Close the rear of an elbow joint's motor, hold the rotor's rear bearing and carry the brake. z = 0 is the motor case's end face; z runs rearward.

The case is 82 mm outside and 70 mm in its bore, with four M3 threads on a 76 circle, the first 22.5° from the motor leads, counterclockwise as seen from the rear. The bearing is 25 x 37 x 7 and lies from z = −3.8 to 3.2; its outer ring is bonded in. The winding ends at z = −1.6 and fills the space between 53.6 and 66 mm diameter. Three motor leads leave it at a radius of 29.9 mm and need a 7.5 mm hole, with an insulating liner.

The brake's flat face sits at z = 4.2, held by two M2.5 screws on a 53 circle, at right angles to the leads. It holds 2 N m. The surrounding casting is bored to 82.6 mm. Production is 50 a year.

The shield sets the rotor's rear bearing true to the stator. It is turned from 6061 bar, with bearing seat and pilot cut in one chucking so that they share an axis. The pilot is 69.96 mm, a close fit in the case's 70 mm bore. It is only 1 mm deep, because the winding ends 0.6 mm beyond it.

The plate is 4.2 mm thick, which brings its rear face to the brake. The bearing is 7 mm wide, so its seat continues forward in a boss of 43 mm diameter that stands inside the winding with 5 mm to spare.

A thin lip, open to 34 mm, covers the seat's rear. It stays 0.2 mm off the bearing, so that the shield seats on the case and not on the outer ring.

The seat is bored to 37.02 mm. At 37.00 mm, the outer ring's own size, it would leave no gap for the retaining compound.

The brake's torque loads each of its two screws with 2 N m / 53 mm = 38 N, so threads cut straight into the aluminium suffice.

The model, in FreeCAD:

```python
"""End shield 25. z runs rearward from the joint's output face; the motor case's end face, the brief's z = 0, lies at z = 83."""

import math
import FreeCAD as App
import Part
from FreeCAD import Vector

SLIP = 0.04
BOND = 0.02  # play for retaining compound


class Rear:
    """What the joints of one class share behind the motor"""

    def __init__(self, bearing, brake, lead_hole):
        self.bearing = bearing  # name, bore, outside, width
        self.brake = brake  # diameter, height, flat, screw circle, N m, grams
        self.lead_hole = lead_hole  # in the end shield, for the motor's leads


class Joint:
    """One size of joint cartridge; z runs inward from the output face"""

    def __init__(self, rear, bearing, cup, motor, body):
        self.rear = rear
        self.bearing = bearing  # inner ring's diameter and height, nose, outer ring's height
        self.cup = cup  # pitch circle, length to the spline, spline's width, pilot
        self.motor = motor  # outside, stack, end winding, air gap's diameter, rotor's bore, rim
        self.body = body  # motor case's diameter, its flange's length, extra front wall, shield's thread

        width = self.rear.bearing[3]
        self.spline = self.bearing[1] + self.cup[1]
        self.front = self.spline + self.cup[2]
        self.front_bearing = self.front + 2 + self.body[2]
        self.stack = self.front_bearing + width + 2.6
        self.stack_end = self.stack + self.motor[1]
        self.rear_bearing = self.stack_end + 2.8
        self.shield = self.stack_end + self.motor[2] + 1.6
        self.brake = self.rear_bearing + width + 1


LARGE = Rear(bearing=("6805", 25, 37, 7), brake=(62, 12, 26, 53, 2, 190), lead_hole=7.5)
SIZE_25 = Joint(LARGE, bearing=(56, 15, 67, 18), cup=(63.5, 21.8, 10, 66),
                motor=(70, 18, 5, 51, 40, 2), body=(82, 12, 0, 3))


def circle_of(pcd, count, z=0.0, start=0.0):
    angles = [math.radians(start + 360 * k / count) for k in range(count)]
    return [Vector(pcd / 2 * math.cos(a), pcd / 2 * math.sin(a), z) for a in angles]


def outline(corners):
    """A face in the XZ plane through corners (x, z); a third number chamfers that corner."""
    points = [Vector(c[0], 0, c[1]) for c in corners]
    ends = []
    for k, (corner, p) in enumerate(zip(corners, points)):
        if len(corner) > 2:
            back = (points[k - 1] - p).normalize()
            on = (points[(k + 1) % len(points)] - p).normalize()
            ends += [p + back * corner[2], p + on * corner[2]]
        else:
            ends.append(p)
    return Part.Face(Part.makePolygon(ends + ends[:1]))


def turned(profile):
    """Revolves corners (diameter, z) about z."""
    face = outline([(c[0] / 2, *c[1:]) for c in profile])
    return face.revolve(Vector(0, 0, 0), Vector(0, 0, 1), 360)


def holes(places, d, depth):
    return [Part.makeCylinder(d / 2, depth, p - Vector(0, 0, depth)) for p in places]


def shield_screws(j, z):
    return circle_of((j.body[0] + j.motor[0]) / 2, 4, z, 22.5)


def brake_screws(rear, z):
    return circle_of(rear.brake[3], 2, z, 90)


def winding_radius(j):
    return (j.motor[0] / 2 - j.motor[5] + j.motor[3] / 2 + 1.3) / 2


def end_shield_profile(j):
    _, _, seat, width = j.rear.bearing
    lip = j.rear_bearing + width + 0.2  # the shield seats on the case, not on the bearing
    return [(seat + BOND, j.rear_bearing, 0.3), (seat + 6, j.rear_bearing), (seat + 6, j.shield - 1), (j.motor[0] - SLIP, j.shield - 1, 0.3),
            (j.motor[0] - SLIP, j.shield), (j.body[0], j.shield), (j.body[0], j.brake, 0.3), (seat - 3, j.brake), (seat - 3, lip), (seat + BOND, lip)]


j = SIZE_25

shield = turned(end_shield_profile(j))
shield = shield.cut(holes(shield_screws(j, j.brake), j.body[3] + 0.2, 6)
                    + holes(brake_screws(j.rear, j.brake), 2.5, 6)
                    + holes([Vector(-winding_radius(j), 0, j.brake)], j.rear.lead_hole, 6))

result = shield
Part.show(result)
```
